- Hand-turned lock on the gate of a dog-leash clip: forward, it traps the frame's nose; back, it frees it.
- Datum: rear face of the gate's flange, on the gate's axis, positive toward the nose.
- Gate: 6.6 mm bar; M8 x 0.75 thread from -6.7 to -1.5; flange 8.6 mm across and 1 mm thick, the forward stop.
- Stop ring: 0.6 mm wire, 7.5 mm outside, centred at -11.4, in a shallow groove that it must not jump out of.
- Nose: starts at +1.9 and reaches about 4.1 mm from the axis.
- Outside diameter at most 13 mm, to keep the clip's opening.
- Worked with wet or gloved fingers, in mud and salt.
- Low mass; 200,000 a year.

Aluminium 6061-T6 is light and is turned, knurled, bored and threaded from one bar. The sleeve is 10.8 mm across and 11.8 mm long.

Its mouth is 8.8 mm wide and 4 mm deep. The mouth's floor tightens on the flange, so the rim reaches 2.1 mm over the nose. The wall there is 1 mm, or 0.7 mm under the knurl's 0.3 mm grooves. I accept that for the smaller outside.

At the rear a lip with a 6.9 mm bore runs over the bar but not over the ring. Its 0.4 mm chamfer presses the ring into the groove instead of lifting it out. The sleeve moves 3.6 mm between its stops, which takes it clear of the nose. A relief 0.8 mm long lets the threading tool run out.

Two bands of diamond knurl give wet fingers a grip, with a smooth 10 mm waist between them.

CAD program (CadQuery, mm):

```python
"""Lock sleeve. Z runs from its rear end toward the nose; locked, the brief's datum is at Z = 7.8, the mouth's floor."""

from math import pi, radians, tan
import cadquery as cq

SLEEVE_D = 10.8
SLEEVE_L = 11.8
SLEEVE_CHAMFER = 0.4
WAIST_D = 10
WAIST_L = 2
KNURL_TEETH, KNURL_ROWS, KNURL_ROW = 30, 4, 1.3  # diamonds in a row, rows on a band, row to row
KNURL_DEPTH, KNURL_ROOT, KNURL_ANGLE = 0.3, 0.4, 150  # a groove's section along the axis
LIP_D, LIP_L, RELIEF_D, RELIEF_L, MOUTH_D, MOUTH_L = 6.9, 0.8, 8.2, 0.8, 8.8, 4  # inside the sleeve
THREAD_D = 8
RING_CONE = 0.4  # a chamfer in the lip presses the ring into its groove

root_r, slope = SLEEVE_D / 2 - KNURL_DEPTH, tan(radians(KNURL_ANGLE / 2))
length = KNURL_ROW - KNURL_ROOT / 8  # half of a diamond's foot, which lies just under the grooves' floor
foot_r = root_r + (KNURL_ROW - KNURL_ROOT / 2 - length) / slope
width = length / KNURL_ROW * foot_r * tan(pi / KNURL_TEETH)

# diamond knurl
foot = [(0, width, 0), (0, 0, length), (0, -width, 0), (0, 0, -length)]
tip = (length / slope, 0, 0)
outlines = [foot] + [[foot[i - 1], foot[i], tip] for i in range(4)]
faces = [
    cq.Face.makeFromWires(cq.Wire.makePolygon([cq.Vector(*p) for p in outline], close=True))
    for outline in outlines
]
diamond = cq.Solid.makeSolid(cq.Shell.makeShell(faces))

sleeve = cq.Workplane("XY").cylinder(3 * SLEEVE_L, root_r)
for n in range(-KNURL_ROWS, KNURL_ROWS + 1):
    if n:
        row = (
            cq.Workplane("XY", origin=(0, 0, SLEEVE_L / 2 + n * KNURL_ROW))
            .polarArray(foot_r, n * 180 / KNURL_TEETH, 360, KNURL_TEETH)
            .eachpoint(lambda loc: diamond.moved(loc), True)
        )
        sleeve = sleeve.union(row)

# turned wall: waist outside; lip, relief, thread and mouth inside
wall = (
    cq.Workplane("XZ")
    .polyline([
        (LIP_D / 2 + RING_CONE, 0),
        (SLEEVE_D / 2 - SLEEVE_CHAMFER, 0),
        (SLEEVE_D / 2, SLEEVE_CHAMFER),
        (SLEEVE_D / 2, (SLEEVE_L - WAIST_L) / 2),
        (WAIST_D / 2, (SLEEVE_L - WAIST_L) / 2),
        (WAIST_D / 2, (SLEEVE_L + WAIST_L) / 2),
        (SLEEVE_D / 2, (SLEEVE_L + WAIST_L) / 2),
        (SLEEVE_D / 2, SLEEVE_L - SLEEVE_CHAMFER),
        (SLEEVE_D / 2 - SLEEVE_CHAMFER, SLEEVE_L),
        (MOUTH_D / 2, SLEEVE_L),
        (MOUTH_D / 2, SLEEVE_L - MOUTH_L),
        (THREAD_D / 2, SLEEVE_L - MOUTH_L),
        (THREAD_D / 2, LIP_L + RELIEF_L),
        (RELIEF_D / 2, LIP_L + RELIEF_L),
        (RELIEF_D / 2, LIP_L),
        (LIP_D / 2, LIP_L),
        (LIP_D / 2, RING_CONE),
    ])
    .close()
    .revolve(360, (0, 0, 0), (0, 1, 0))
)

result = sleeve.intersect(wall)
```
